This see-through cover houses the gears of a micro servo and hangs it in a panel with a 23 x 13 mm cut-out and 2 mm screws at x = ±13.8. From the case centre, with z = 0 at the panel and at the joint with a shell that measures 22.3 x 12.0 mm there: the output's 4.8 mm journal turns at x = 5.15 above gears 9.86 mm across to z = 1.4 and 9.6 mm to z = 8.6, and its 40 degree lug (radius 4.75, z 8.6 to 9.25) must stop 95 degrees either side of +x under 0.157 N m; a 1.2 mm pin at x = -0.85 ends at z = 10.1, with gears of 9.86 mm to z = 3.8 and 3.83 mm to z = 8.6. The motor's 2.22 mm pinion at x = -6.18 reaches z = 1.3. Tapping screws, 1 mm, rise at (-9.85, 4.7) and (9.85, -4.7) to z = 5.2 and 6.1, 1.0 x 1.2 mm pegs at the other corners, and 3.8 x 0.45 x 0.7 mm tabs at (4.4, ±5.33); 500,000 a year.

The cover must be clear and must hold self-tapping screws, so I mould it in polycarbonate, with half a degree of draft and no undercuts.

The 9.6 mm gear sets the turret: a 10 mm bore and a 1 mm wall make 12 mm. A lobe of 5.5 mm covers the small gear. The output runs in a 4.87 mm bore in the roof. The pin's seat is blind and at the pin's own size. One core forms both, so they stay in line. A pip leaves 0.75 mm over that seat, where the turret's height alone would leave 0.15 mm.

Two ribs stop the lug over 0.45 x 2.17 mm, which is 44 MPa at 0.157 N m. A pad between them takes a pull on the output.

The ears are 2.3 mm thick, with 2.1 mm holes slotted outward. The screws cut into 0.85 mm pilots, relieved to 1.1 mm for the first 1.4 mm.

The part in CadQuery (millimetres):

```python
"""Top cover. Z runs from the servo's base, so the brief's z = 0 is at 15.7 (TOP_SEAM) here; X and Y are the brief's."""

import math
import cadquery as cq

LENGTH, WIDTH, CORNER, WALL = 22.5, 12.2, 0.5, 1.0
STOUT_WALL = 1.2  # the shoulder
DRAFT, EDGE, BLEND, LEAD_IN = 0.5, 0.2, 0.35, 0.15
TOP_SEAM = 15.7
SHOULDER = 22.6
TURRET_TOP = 26.1
PIP_TOP = 26.7
DECK = 15.1  # the floor under the gears, sunk below the joint
OUTPUT_X = 5.15
TURRET_D, LOBE_D, PIP_D, RING_D, RING_HEIGHT = 12.0, 5.5, 1.8, 6.6, 0.1
LOBE_BORE = 4.1
EAR_SPAN, EAR_WIDTH, EAR_THICK = 31.4, 11.5, 2.3
EAR_PITCH, EAR_HOLE, EAR_NECK, EAR_MOUTH = 27.6, 2.1, 1.2, 1.9  # for 2 mm screws beside a 23 x 13 cut-out
EAR_MARK_X, EAR_MARK_Y, EAR_MARK_D, EAR_MARK_DEPTH = 13.3, 3.7, 2.4, 0.1
SCREW_HOLE = 1.1
SCREW_INSET = 1.4
PILLAR_D = 3.1
SCREW_PILOT = 0.85
PILOT_RELIEF = 1.4
PEG_D, PEG_HEIGHT = 1.0, 1.2
TAB_LENGTH, TAB_THICK, TAB_HEIGHT, TAB_X = 3.8, 0.45, 0.7, 4.4
PLAY = 0.05
JOURNAL_PLAY = 0.07
SNUG = 0.02
END_FLOAT = 0.15
STAGE_4_CENTRES = 6.0
FACE_1, FACE_2, FACE_3, FACE_4 = 0.7, 0.85, 2.15, 4.6
GAP_1, GAP_2, GAP_3, GEAR_GAP = 0.3, 0.25, 0.2, 0.2  # over each wheel, more than its float and its rocking
PIN_D = 1.2
PIN_TOP = 25.8
THRUST_BOSS = 2.5
SPLINE_D = 4.8
TRAVEL = 180
THRUST_PAD_D, OVERRUN = 6.8, 5
LUG_ANGLE = 40
STOP_ANGLE = 26
PIN_X = OUTPUT_X - STAGE_4_CENTRES
CORNER_X, CORNER_Y = LENGTH / 2 - SCREW_INSET, WIDTH / 2 - SCREW_INSET
SCREWS = [(-CORNER_X, CORNER_Y), (CORNER_X, -CORNER_Y)]
PEGS = [(-CORNER_X, -CORNER_Y), (CORNER_X, CORNER_Y)]
TURRET_ROOF = TURRET_TOP - WALL
GEAR_1_Z = DECK + END_FLOAT
GEAR_2_Z = GEAR_1_Z + FACE_1 + GAP_1
GEAR_3_Z = GEAR_2_Z + FACE_2 + GAP_2
OUTPUT_Z = GEAR_3_Z + FACE_3 + GAP_3
GEARS_TOP = OUTPUT_Z + FACE_4
JOURNAL_BORE = SPLINE_D + JOURNAL_PLAY
TABS = [(TAB_X, side * (WIDTH / 2 - WALL + TAB_THICK / 2)) for side in (1, -1)]


def level(z, x=0):
    return cq.Workplane("XY", origin=(x, 0, z))


def polar(radius, degrees):
    return radius * math.cos(math.radians(degrees)), radius * math.sin(math.radians(degrees))


def sector(inner, outer, start, end):
    """A piece of a ring, between two angles."""
    middle = (start + end) / 2
    return (
        level(TURRET_ROOF, OUTPUT_X)
        .moveTo(*polar(inner, start))
        .lineTo(*polar(outer, start))
        .threePointArc(polar(outer, middle), polar(outer, end))
        .lineTo(*polar(inner, end))
        .threePointArc(polar(inner, middle), polar(inner, start))
        .close()
    )


def rounded(length, width):
    return cq.Sketch().rect(length, width).vertices().fillet(CORNER).reset()


def case_room(wall=WALL, pillar=PILLAR_D):
    """The inside of a shell at its rim, between the four corner pillars."""
    return (
        cq.Sketch()
        .rect(LENGTH - 2 * wall, WIDTH - 2 * wall)
        .push(SCREWS + PEGS)
        .circle(pillar / 2, mode="s")
        .reset()
        .clean()
    )


def turned(origin, *profile):
    """A round tool standing on origin, from (radius, height) points."""
    points = [(0, 0), *profile, (0, profile[-1][1])]
    return cq.Workplane("XZ", origin=origin).polyline(points).close().revolve(360, (0, 0, 0), (0, 1, 0))


stop_from, ceiling = TRAVEL / 2 + OVERRUN + LUG_ANGLE / 2, SHOULDER - STOUT_WALL
mouth_r, thrust_z = JOURNAL_BORE / 2 + LEAD_IN, GEARS_TOP + END_FLOAT

# Gear housing
body = (
    level(TOP_SEAM)
    .placeSketch(rounded(LENGTH, WIDTH))
    .extrude(SHOULDER - TOP_SEAM, taper=DRAFT)
    .faces(">Z")
    .edges()
    .fillet(EDGE)
)

# Turret over the output gear, lobe and pip over the gear pin
for x, diameter in ((OUTPUT_X, TURRET_D), (PIN_X, LOBE_D)):
    dome = (
        level(SHOULDER - WALL, x)
        .circle(diameter / 2)
        .extrude(TURRET_TOP - SHOULDER + WALL, taper=DRAFT)
        .faces(">Z")
        .edges()
        .fillet(EDGE)
    )
    body = body.union(dome)
pip = level(TURRET_TOP, PIN_X).circle(PIP_D / 2).extrude(PIP_TOP - TURRET_TOP).faces(">Z").edges().fillet(EDGE)
body = body.union(pip)

# Low ring round the output
body = body.union(level(TURRET_TOP, OUTPUT_X).circle(RING_D / 2).extrude(RING_HEIGHT))

# Ears with blended edges, a slotted hole and two round marks each
ears = (
    level(TOP_SEAM)
    .placeSketch(rounded(EAR_SPAN, EAR_WIDTH))
    .extrude(EAR_THICK)
    .faces(">Z")
    .edges()
    .fillet(EDGE)
)
body = body.union(ears)
neck, mouth = (EAR_PITCH + EAR_NECK) / 2, EAR_SPAN / 2
for side in (1, -1):
    hole = level(TOP_SEAM, side * EAR_PITCH / 2).circle(EAR_HOLE / 2).extrude(EAR_THICK)
    slot = (
        level(TOP_SEAM)
        .polyline(
            [
                (side * neck, -EAR_NECK / 2),
                (side * mouth, -EAR_MOUTH / 2),
                (side * mouth, EAR_MOUTH / 2),
                (side * neck, EAR_NECK / 2),
            ]
        )
        .close()
        .extrude(EAR_THICK)
    )
    body = body.cut(hole.union(slot))
marks = (
    level(TOP_SEAM + EAR_THICK)
    .rarray(2 * EAR_MARK_X, 2 * EAR_MARK_Y, 2, 2)
    .circle(EAR_MARK_D / 2)
    .extrude(-EAR_MARK_DEPTH)
)
body = body.cut(marks)

# Room for the gears
room = (
    level(TOP_SEAM)
    .placeSketch(case_room())
    .extrude(ceiling - TOP_SEAM, taper=DRAFT)
    .faces(">Z")
    .edges()
    .fillet(BLEND)
)
body = body.cut(room)
for x, bore, roof in ((OUTPUT_X, TURRET_D - 2 * WALL, TURRET_ROOF), (PIN_X, LOBE_BORE, GEARS_TOP + GEAR_GAP)):
    body = body.cut(level(ceiling - WALL, x).circle(bore / 2).extrude(roof - ceiling + WALL, taper=DRAFT))

# The two end stops, a thrust pad between them for the output gear, and a boss for the small gear on the pin
for start in (stop_from, -stop_from - STOP_ANGLE):
    stop = sector(mouth_r, (TURRET_D - WALL) / 2, start, start + STOP_ANGLE)
    body = body.union(stop.extrude(GEARS_TOP + GEAR_GAP - TURRET_ROOF))
pad = sector(mouth_r, THRUST_PAD_D / 2, stop_from, 360 - stop_from).extrude(thrust_z - TURRET_ROOF)
boss = level(TURRET_ROOF, PIN_X).circle(THRUST_BOSS / 2).extrude(thrust_z - TURRET_ROOF)
body = body.union(pad).union(boss)

# Output bearing, and the blind seat for the gear pin
body = body.cut(
    turned(
        (OUTPUT_X, 0, TURRET_ROOF),
        (mouth_r, 0),
        (JOURNAL_BORE / 2, LEAD_IN),
        (JOURNAL_BORE / 2, WALL + RING_HEIGHT),
    )
)
body = body.cut(
    turned(
        (PIN_X, 0, thrust_z),
        (PIN_D / 2 + LEAD_IN, 0),
        (PIN_D / 2, LEAD_IN),
        (PIN_D / 2, PIN_TOP + END_FLOAT - thrust_z),
    )
)

# Pilot holes for the screws
for x, y in SCREWS:
    body = body.cut(
        turned(
            (x, y, TOP_SEAM),
            (SCREW_HOLE / 2, 0),
            (SCREW_HOLE / 2, PILOT_RELIEF),
            (SCREW_PILOT / 2, PILOT_RELIEF + LEAD_IN),
            (SCREW_PILOT / 2, SHOULDER - TOP_SEAM),
        )
    )
body = body.cut(level(TOP_SEAM).pushPoints(PEGS).circle((PEG_D + SNUG) / 2).extrude(PEG_HEIGHT + EDGE))

# Rebates for the tabs of the shell below
rebates = (
    level(TOP_SEAM)
    .pushPoints(TABS)
    .box(TAB_LENGTH + 2 * PLAY, TAB_THICK + PLAY, TAB_HEIGHT + PLAY, centered=(True, True, False))
)
result = body.cut(rebates)
```
